A folding arm on a multicopter turns on this pin by hand, through 85 degrees. We need 18 a year.

- The pin crosses an aluminium fork whose two cheeks have inner faces 26.4 mm apart and outer faces 32.4 mm apart, with 5.00 mm reamed holes.
- Between the cheeks sits the arm's nylon root, centred, with a 5.03 mm bore 24 mm long.
- In flight the root pushes on the pin with 440 N, square to its axis.
- A plate lies 7 mm below the pin's axis, so anything that retains the pin must stay within 6 mm of the axis.
- The pin must come out in the field so that an arm can be changed, and must not work loose under vibration.
- It is used outdoors and may get damp.

The pin has to slide in by hand yet stay a close fit, so I make it 4.97 mm in diameter: 0.03 mm of play in the fork and 0.06 mm in the root.

With 440 N spread over the 24 mm bore and carried at the cheeks' centres, 29.4 mm apart, the bending moment is 220 x (14.7 - 6) = 1.9 N m. That gives about 160 MPa, well within hardened 420 stainless steel, which also resists damp and wear. The pin is turned from bar, hardened, then ground to size.

A head would fix the side from which it comes out. I cut a groove near each end for an E-clip instead. The grooves are 4 mm in diameter and 0.8 mm wide, for a 0.7 mm clip. Their inner faces are 32.5 mm apart, 0.1 mm more than the fork, and they lie outside the cheeks, clear of the bending. Beyond each groove 1.5 mm of pin remains, for 37.1 mm overall. Chamfers of 0.4 mm lead it into the holes.

The model, in FreeCAD:

```python
"""Hinge pin."""

import FreeCAD as App
import Part
from FreeCAD import Vector

PIN_D = 4.97
CLIP_GROOVE = 4
GROOVE_W = 0.8
PIN_END = 1.5
PIN_CHAMFER = 0.4
ROOT_W = 26
ROOT_PLAY = 0.2
CHEEK_T = 3
FORK_IN = ROOT_W / 2 + ROOT_PLAY
FORK_OUT = FORK_IN + CHEEK_T
PIN_GRIP = 2 * FORK_OUT + 0.1
PIN_L = PIN_GRIP + 2 * (GROOVE_W + PIN_END)

pin = Part.makeCylinder(PIN_D / 2, PIN_L, Vector(0, 0, -PIN_L / 2))
pin = pin.makeChamfer(PIN_CHAMFER, [e for e in pin.Edges if isinstance(e.Curve, Part.Circle)])
for side in (-1, 1):
    base = Vector(0, 0, side * (PIN_GRIP + GROOVE_W) / 2 - GROOVE_W / 2)
    ring = Part.makeCylinder(PIN_D, GROOVE_W, base).cut(
        Part.makeCylinder(CLIP_GROOVE / 2, GROOVE_W, base)
    )
    pin = pin.cut(ring)

result = pin
Part.show(result)
```
